A robot's connector box holds a small circuit board with a lithium cell that keeps the position encoders alive. A fitter must reach the cell from outside without opening the whole box. Design the door that closes this opening and carries the board. All positions are from the opening's centre.

- Opening: 108 × 70 mm in a flat 4 mm steel cover, with M4 threads at (±62, ±40).
- Board: 100 × 62 mm, with holes at (±45, ±26). It comes out with the door.
- The board sits on four bought M3 standoffs, 10 mm long overall and open from end to end, with 4.2 mm barrels that are pressed in.
- At least 5 mm of air between door and board.
- Dusty hall, IP54; liquid gasket may be used.
- 200 a year.

The door has to cover a hole, hold four standoffs and come off with a hexagon key, so a flat plate is enough. I cut it by laser from 4 mm S235 and zinc plate it.

At 138 × 94 mm it overlaps the opening by 15 mm at the ends and 12 mm along the sides, which gives the liquid gasket a land all round. Four 4.5 mm holes at (±62, ±40) take the M4 screws and leave 4.75 mm of metal to the edge. The corners have a 5 mm radius.

Four holes at (±45, ±26) are drilled to 4.2 mm for the standoffs. The barrels are held over the full 4 mm of plate, and the remaining 6 mm keeps the board off the steel. The board then passes through the opening with 4 mm to spare on every side.

The standoffs' four M3 bores run through the door inside the gasket's land. Left open, they would miss IP54, because only the threads of the board's screws would stop dust and splashes there. So once the board is screwed on, and before the door is fitted, I have each bore filled from outside with liquid gasket, wiped over the rim of the 4.2 mm barrel. A screw that is taken out can tear this plug, so the bores are filled anew whenever the board is changed.

CAD program (CadQuery, mm):

```python
"""Battery door."""

import cadquery as cq

CLEAR = {3: 3.4, 4: 4.5, 5: 5.5, 6: 6.6, 8: 9, 10: 11, 12: 13.5, 14: 15.5, 16: 17.5, 20: 22}


def grid(xs, ys):
    return [(x, y) for x in xs for y in ys]


COVER_T = 4

DOOR_SIZE = (138, 94)
DOOR_SCREWS = grid((-62, 62), (-40, 40))
BOARD_SCREWS = grid((-45, 45), (-26, 26))
STANDOFF_D = 4.2  # open from end to end: filled from outside with liquid gasket once the board is on

result = (
    cq.Workplane("XY")
    .box(*DOOR_SIZE, COVER_T, centered=(True, True, False))
    .edges("|Z")
    .fillet(5)
    .faces(">Z")
    .workplane(origin=(0, 0, COVER_T))
    .pushPoints(DOOR_SCREWS)
    .hole(CLEAR[4])
    .pushPoints(BOARD_SCREWS)
    .hole(STANDOFF_D)
)
```
